- Holds one swinging mower blade under a spinning disc. The blade must always turn freely on it, however hard the owner tightens it.
- Blade: 0.61 mm thick, 6.2 mm hole, pulls outward with 20 N at 3,200 rpm.
- Disc: a brass insert with a flat face, 7.9 mm across. M4 thread from 1.1 to 8.2 mm deep, with a free mouth before it. The insert is open at the far end, with 18 mm of room above its face.
- Below the blade: at most 3.5 mm, or it would touch the grass before the guard does.
- Fitted and removed from below by the owner with one key. It must not work loose in vibration.
- Wet grass and soil.
- 60,000 a year, plus spares.

Free swing at any tightening torque calls for a shoulder that lands on the insert's face before the head can pinch the blade. The shoulder is 1 mm high, so the 0.61 mm blade keeps 0.39 mm of play. Its 5.8 mm diameter leaves 0.4 mm in the blade's hole.

The head is 11 mm across and covers the hole by more than 2 mm all round. It is 3 mm high, inside the limit, and its edge is bevelled by 1.5 mm so that stalks slide past. A 3 mm hexagon socket, 2 mm deep, takes the key.

Beyond the shoulder 10 mm of M4 shank passes right through the insert and uses all its thread. The first millimetre stays plain, where the insert's mouth is free. A locking patch on the thread resists vibration. At 20 N strength is no issue.

Head, shoulder and socket are formed from stainless wire by cold heading, and the thread is rolled. At 60,000 a year that beats turning, and 304 resists the wet.

The part in CadQuery (millimetres):

```python
"""Blade screw."""

import math
import cadquery as cq

CUT_Z = 40
DISC_Z = 41
BLADE_SCREW, BLADE_SOCKET = (5.5, 3, 2.9, DISC_Z - CUT_Z, 10), (3, 2)  # head radius and height, shoulder radius and height, length of the M4


def make_blade_screw():
    """Drawn head up; in the mower it sits head down. z = 0 is the face of the head that carries the blade."""
    head, high, shoulder, step, length = BLADE_SCREW
    screw = (
        cq.Workplane("XZ")
        .polyline([
            (0, high), (head - 1.5, high), (head, high - 1.5), (head, 0),
            (shoulder, 0), (shoulder, -step), (2, -step),
            (2, -step - length + 0.5), (1.5, -step - length), (0, -step - length),
        ])
        .close()
        .revolve(360, (0, 0), (0, 1))
    )
    socket = (
        cq.Workplane("XY", origin=(0, 0, high))
        .polygon(6, BLADE_SOCKET[0] / math.cos(math.pi / 6))
        .extrude(-BLADE_SOCKET[1])
    )
    return screw.cut(socket)


result = make_blade_screw()
```
